This gear takes the drive from a servo motor's pinion to the hollow input sleeve of a robot's swivel reducer.

- Pinion: 36 teeth, module 2.5, 20° pressure angle, straight teeth, 150 mm from the sleeve's axis. Required reduction 7:3.
- Sleeve: flat flange of 136 mm with a centring spigot 100 mm across and 10 mm high. Six M6 threads on a 120 mm circle.
- From the flange's face, the pinion's teeth run from 7 mm below to 28 mm above. The housing's ceiling is 30 mm above.
- Motor torque 71.6 N m at peak, both ways; pinion speed up to 3,000 rpm.
- Runs in grease, with frequent reversals.
- Yearly need: 200.

A 7:3 reduction from 36 teeth needs 84, which gives a pitch circle of 210 mm and fits the 150 mm centre distance.

At peak the wheel carries 71.6 × 84/36 = 167 N m, or 1.6 kN at the teeth. A face 25 mm wide lies wholly within the pinion's and leaves 5 mm under the ceiling. Tooth bending is then about 1,600 / (25 × 2.5 × 0.43) = 60 MPa, so wear from the reversals matters more than strength. That calls for case-hardened 16MnCr5.

The blank is turned and drilled, the teeth are hobbed, and the bore is ground after hardening to 100.04 mm so that it centres on the spigot. A recess 140 mm across leaves a web of 16 mm, and the M6 heads sit in it below the wheel's face. The teeth are thinned by 0.12 mm for backlash.

The part in CadQuery (millimetres):

```python
"""Swivel wheel."""

import math
import cadquery as cq

CLEARANCE = {3: 3.4, 4: 4.5, 5: 5.5, 6: 6.6, 8: 9, 10: 11, 12: 13.5, 16: 17.5, 20: 22}


def polar(r, angle):
    return cq.Vector(r * math.cos(math.radians(angle)), r * math.sin(math.radians(angle)), 0)


def circle_of(count, d, first=0):
    return [polar(d / 2, first + 360 * k / count) for k in range(count)]


MODULE = 2.5
WHEEL_TEETH = 84
BACKLASH = 0.12
WHEEL_WIDTH = 25
WHEEL_BORE = 100
WHEEL_RECESS = 140
WHEEL_WEB = 16


def gear_outline(teeth):
    """Involute teeth of 20 degrees, one of them on +X."""
    pitch, pressure = MODULE * teeth / 2, math.radians(20)
    base, root, tip = pitch * math.cos(pressure), pitch - 1.25 * MODULE, pitch + MODULE
    neck = root + 0.3 * MODULE
    start = max(base, neck + 0.1)

    def half(r):
        a = math.acos(min(base / r, 1))
        return math.degrees((math.pi * MODULE / 2 - BACKLASH) / (2 * pitch) + math.tan(pressure) - pressure - math.tan(a) + a)

    edges, foot = [], half(start) + math.degrees(0.2 * MODULE / root)
    for k in range(teeth):
        mid, step = 360 * k / teeth, 360 / teeth
        rise, fall = ([polar(r, mid + s * half(r)) for r in (start, (start + tip) / 2, tip)] for s in (-1, 1))
        gap = [
            fall[0],
            polar(neck, mid + half(start)),
            polar(root, mid + foot),
            polar(root, mid + step - foot),
            polar(neck, mid + step - half(start)),
            polar(start, mid + step - half(start)),
        ]
        edges += [
            cq.Edge.makeThreePointArc(*rise),
            cq.Edge.makeThreePointArc(rise[2], polar(tip, mid), fall[2]),
            cq.Edge.makeThreePointArc(*fall[::-1]),
            *map(cq.Edge.makeLine, gap, gap[1:]),
        ]
    return cq.Wire.assembleEdges(edges)


# Bore with its chamfer, and the recess above the web, as points (r, z)
BORE_PROFILE = [
    (0, 0),
    (WHEEL_BORE / 2 + 0.82, 0),
    (WHEEL_BORE / 2 + 0.02, 0.8),
    (WHEEL_BORE / 2 + 0.02, WHEEL_WEB),
    (WHEEL_RECESS / 2 - 1, WHEEL_WEB),
    (WHEEL_RECESS / 2, WHEEL_WEB + 1),
    (WHEEL_RECESS / 2, WHEEL_WIDTH),
    (0, WHEEL_WIDTH),
]

bore = cq.Workplane("XZ").polyline(BORE_PROFILE).close().revolve(360, (0, 0, 0), (0, 1, 0))
holes = cq.Workplane("XY").pushPoints(circle_of(6, 120)).circle(CLEARANCE[6] / 2).extrude(WHEEL_WEB)

wheel = (
    cq.Workplane("XY")
    .add(gear_outline(WHEEL_TEETH))
    .toPending()
    .extrude(WHEEL_WIDTH)
    .cut(bore)
    .cut(holes)
)

result = wheel
```
